- Stands on a robot's deck and holds up its plastic cover at one screw.
- Heights count from the deck's top face, along the screw's axis.
- An M5 thread in the deck takes the screw.
- The cover is 4 mm thick; its underside must stay at 27 mm, which sets the squeeze of the gasket round its rim. Its hole is 12 mm.
- On the cover lies a rubber sealing washer, 10 x 18 x 2.5 mm, to be squeezed to 2 mm.
- A steel washer, 20 mm across, a bonded seal, 5.7 x 9 x 1 mm, that keeps water from running down the screw, and the screw's head close the stack. The screw may pull with 3 kN, none of which may crush plastic or rubber.
- Wash water above, damp air below.
- 600 a year.

The screw's pull needs a solid path from the steel washer to the deck, and the cover needs a stop of its own. One stepped sleeve gives both. I turn it from 6061-T6 bar, since both lengths count and the part is round.

The body is 15.5 mm across and ends in a shoulder at 27 mm. Round the cover's 12 mm hole, and inside the 0.2 mm chamfer, that leaves a ring 1.55 mm wide for the plastic to rest on.

A 10 mm neck goes on through the cover and the sealing washer to 33 mm: 27, plus 4 of cover, plus 2 of squeezed rubber. The steel washer lands on its end, so the rubber is squeezed by a fifth however hard the screw is tightened. The neck has 1 mm of play all round in the cover, which lets the plastic grow in the heat.

The bore is 5.5 mm for M5. At the neck, 3 kN on 55 mm2 is 55 MPa, which 6061 bears easily.

The model, in build123d:

```python
"""Cover spacer."""

from build123d import *

EDGE = 0.5  # lead-in chamfer of turned pieces
CLEAR = {3: 3.4, 4: 4.5, 5: 5.5, 6: 6.6, 8: 9}
DECK_TOP = 149
LID_WALL = 4
COVER_TOP = 180
SPACER_D, SPACER_NECK = 15.5, 10
COVER_GAP = 2
POST_SEAT = COVER_TOP + COVER_GAP


def outline(points, radii=(), plane=Plane.XY):
    """A sketch of a polygon; radii: (corner, radius)."""
    if sum(a[0] * b[1] - a[1] * b[0] for a, b in zip(points, points[1:] + points[:1])) < 0:
        points = points[::-1]
    with BuildSketch(plane) as sketch:
        Polygon(*points, align=None)
        for corner, radius in radii:
            fillet(sketch.vertices().sort_by_distance((*corner, 0))[0], radius)
    return sketch.sketch


def contour(start, steps, inside=False, edge=EDGE):
    """Radius and z along a turned skin; steps: (diameter, z at which it ends). Each outer corner is chamfered."""
    points, way = [], 1 if inside else -1
    for k, (d, end) in enumerate(steps):
        first, last = (not 0 <= n < len(steps) or way * (steps[n][0] - d) > 2 * edge for n in (k - 1, k + 1))
        points += [(d / 2 + way * edge, start), (d / 2, start + edge)] if first else [(d / 2, start)]
        points += [(d / 2, end - edge), (d / 2 + way * edge, end)] if last else [(d / 2, end)]
        start = end
    return points


def half_section(outside, inside=None):
    inside = inside or [(0, outside[0][1]), (0, outside[-1][1])]
    return outline(outside + inside[::-1], plane=Plane.XZ)


def spacer_outside(foot):
    return contour(0, [(SPACER_D, COVER_TOP - LID_WALL - foot), (SPACER_NECK, POST_SEAT - foot)], edge=0.2)


foot = DECK_TOP
outside = spacer_outside(foot)
bore = CLEAR[5]

with BuildPart() as part:
    revolve(half_section(outside, [(bore / 2, outside[0][1]), (bore / 2, outside[-1][1])]))

result = part.part
```
